Between the round base of a hotel robot and its upper shell we need a visible ring. Heights are from the top of the deck that carries it, radii from the robot's axis.

The deck's radius is 244 mm, with M4 threads at radius 233, at 45, 135, 225 and 315 degrees from the rear. Below, the base's skin ends at height -62, radius 256. Above, a shell of 247 mm inside and 251 outside radius starts at +5 and must be centred. Sensors look out between -62 and -26, from the front round to 62 mm behind the axis on both sides. At the rear a hatch's tongue rises to -8; it is 94 mm wide there and widens downward by 3 degrees a side. It hooks in behind the ring. Indoors, wiped with cleaners; 1,000 a year.

All the fits sit on one ring, so I mould it in ABS with a 4 mm wall. It runs from -61.5 to +4, which leaves 0.5 mm to the base and 1 mm to the shell above.

A flange at the top turns inward to radius 222 and lies on the deck. Its screw holes are 5.5 mm for M4, because shrinkage shifts holes this far apart. On the flange stands a lip 4 mm high with a radius of 246.6 mm at its foot. Its outer face leans inward by 8 degrees, so at the upper shell's edge, 1 mm higher, it centres that shell with 0.5 mm of play.

The sensor slot is open at the bottom. In front only a band 30 mm high remains, and the flange stiffens it. The notch for the tongue has 0.5 mm of gap, and its sides lean 3 degrees like the tongue, so the mould's halves can shut there without scraping.

CAD program (FreeCAD, mm):

```python
"""Shoulder. z = 0 is the floor, so the deck's top is at 370; the rear is +x."""

import math
import FreeCAD as App
import Part
from FreeCAD import Vector

BIG_WALL = 4
BIG_ROUND = 1  # inside the corner under the flange; more would sink its outer edge
SEAM = 0.5  # between neighbouring shells
SHELL_HOLE = 5.5  # for M4; shrinkage can change the 466 between opposite holes by 1, so each moves by 0.5 and has 0.75 all round
DRAFT = 1  # the lip's inner face leans by twice this, its outer face by eight times
SHUT_OFF = 3  # the sides of the tongue's notch lean by this much, where the mould's halves shut on each other
FAR = 400  # beyond everything, for cutting bodies
SLOT_Z, SLOT_R, SLOT_H, SLOT_END = 308, 256, 36, 62  # lidar slot: floor, radius, height, x of its ends
SLOT_ROUND = 22  # only the upper corner of each end is round
BODY_Z, BODY_R = 374, 251  # seam between base and body
FLANGE_R = 222
SHOULDER_SCREW_R = 233
TONGUE_W, TONGUE_Z = 94, 362  # the hatch reaches up into the shoulder
SHOULDER_LIP = (2.4, 4)  # thickness and height; centres the shell above


def tan(angle):
    return math.tan(math.radians(angle))


def polar(r, angle, z=0):
    return Vector(r * math.cos(math.radians(angle)), r * math.sin(math.radians(angle)), z)


def polygon(points):
    """A face with these corners."""
    return Part.Face(Part.makePolygon(points + points[:1]))


def eased(body, radius):
    """A round body with a fillet round its top face."""
    top = body.BoundBox.ZMax
    return body.makeFillet(radius, [e for e in body.Edges if abs(e.CenterOfMass.z - top) < 0.01])


def shoulder_body(foot, inset=0):
    radius = lambda z: BODY_R + 1.5 - inset + (BODY_Z - z) * tan(2.5)
    return Part.makeCone(radius(foot), radius(BODY_Z - inset), BODY_Z - inset - foot, Vector(0, 0, foot))


def tongue_zone(grow=0):
    """The part of the shoulder's ring that belongs to the hatch."""
    foot, top, x = SLOT_Z - 20, TONGUE_Z + grow, SLOT_R - 35
    half = lambda z: TONGUE_W / 2 + grow + (TONGUE_Z - z) * tan(SHUT_OFF)
    side = polygon([Vector(x, -half(foot), foot), Vector(x, half(foot), foot),
                    Vector(x, half(top), top), Vector(x, -half(top), top)])
    return side.extrude(Vector(70, 0, 0))


def lidar_slot():
    top = SLOT_Z + SLOT_H
    side = polygon([Vector(-FAR, FAR, 250), Vector(SLOT_END + 6, FAR, 250),
                    Vector(SLOT_END, FAR, top), Vector(-FAR, FAR, top)])
    slot = side.extrude(Vector(0, -2 * FAR, 0))
    corner = Vector(SLOT_END, 0, top)
    return slot.makeFillet(SLOT_ROUND, [e for e in slot.Edges if (e.CenterOfMass - corner).Length < 0.01])


SHOULDER_XY = [polar(SHOULDER_SCREW_R, a, BODY_Z) for a in (45, 135, 225, 315)]

(wall, high), lean = SHOULDER_LIP, SHOULDER_LIP[1] * tan(2 * DRAFT)
outside = BODY_R - BIG_WALL - 0.4

shoulder = eased(shoulder_body(SLOT_Z + SEAM), 1.5)
for body in (eased(shoulder_body(SLOT_Z - 45, BIG_WALL), BIG_ROUND), lidar_slot(), tongue_zone(SEAM)):
    shoulder = shoulder.cut(body)

lip = polygon([Vector(outside - wall, 0, BODY_Z), Vector(outside, 0, BODY_Z),
               Vector(outside - 4 * lean, 0, BODY_Z + high), Vector(outside - wall + lean, 0, BODY_Z + high)])
shoulder = shoulder.fuse(lip.revolve(Vector(0, 0, 0), Vector(0, 0, 1), 360))

holes = [Part.makeCylinder(FLANGE_R, FAR, Vector(0, 0, BODY_Z - FAR / 2))]
holes += [Part.makeCylinder(SHELL_HOLE / 2, 6, p, Vector(0, 0, -1)) for p in SHOULDER_XY]
for hole in holes:
    shoulder = shoulder.cut(hole)

result = shoulder.removeSplitter()
Part.show(result)
```
